Where a turning glass tube, 20 mm across, enters the fixed condenser of a rotary evaporator, a seal has to keep full vacuum at up to 250 rpm while acetone and ethanol vapour touch it. It sits in a metal recess 52 mm across and 8 mm deep, whose floor has a 26 mm hole 7 mm long with a bearing 10 mm behind the floor; from the open side a ground glass flange, 51 mm across with a 38 mm bore, is drawn against it by a nut, and the tube's end, chamfered to 18.4 mm, is entered from the bearing's side. An O-ring of 46 mm bore and 1.5 mm cord is available for the joint to the glass, and a garter spring 1.8 mm thick with a 20 mm free bore for the joint to the tube; plan for 1,000 a year.

Two leaks need closing, one at the turning tube and one at the still glass flange. PTFE withstands both solvents and runs dry at the tube's speed of π x 20 mm x 250 / 60 s = 0.26 m/s. I turn the seal from rod.

The lip points toward the bearing, away from the vacuum. Outside air therefore presses it onto the tube, and the spring sits in a groove on the air side, out of the vapour. The lip's bore is 19.92 mm, so it touches before any vacuum is drawn. It is only 0.6 mm thick under the spring, so that it follows the tube.

The rim is 51.8 mm across and is clamped between flange and recess. On its glass side a land of 46 mm stands 1.26 mm high. The O-ring lies round it, and the vacuum cannot suck it inward. When the glass meets the land the O-ring is squeezed by 16%, and tightening the nut further does not crush it.

CAD program (FreeCAD, mm):

```python
"""Vacuum seal. The lip points to the bearing, so that the air outside and a garter spring press it on the tube.
z runs along the tube's axis toward the bearing; the recess floor is at z = -54."""

import FreeCAD as App
import Part
from FreeCAD import Vector

SEAL_SEAT = -54
SEAL_T = 4
SEAL_D = 52
FLANGE_RING = 46
FLANGE_CORD = 1.5
LIP_R, LIP_Z = 10.6, -50.5  # the seal's spring groove
TUBE_R = 10

SEAL_FACE = SEAL_SEAT - SEAL_T
SEAL_STEP = SEAL_FACE + 0.84 * FLANGE_CORD
SEAL_OUT = [(FLANGE_RING / 2, SEAL_FACE), (FLANGE_RING / 2, SEAL_STEP), (SEAL_D / 2 - 0.1, SEAL_STEP), (SEAL_D / 2 - 0.1, SEAL_SEAT), (LIP_R + 1.2, SEAL_SEAT), (LIP_R + 0.5, LIP_Z - 2),
            (LIP_R + 0.5, LIP_Z - 1), (LIP_R, LIP_Z - 1), (LIP_R, LIP_Z + 1), (LIP_R + 0.5, LIP_Z + 1), (LIP_R + 0.5, LIP_Z + 2)]
SEAL_IN = [(12.5, SEAL_FACE), (TUBE_R - 0.04, LIP_Z - 1), (TUBE_R - 0.04, LIP_Z + 2)]
points = [Vector(r, 0, z) for r, z in SEAL_OUT + SEAL_IN[::-1]]

section = Part.Face(Part.makePolygon(points + points[:1]))
body = section.revolve(Vector(0, 0, 0), Vector(0, 0, 1), 360)

result = body
Part.show(result)
```
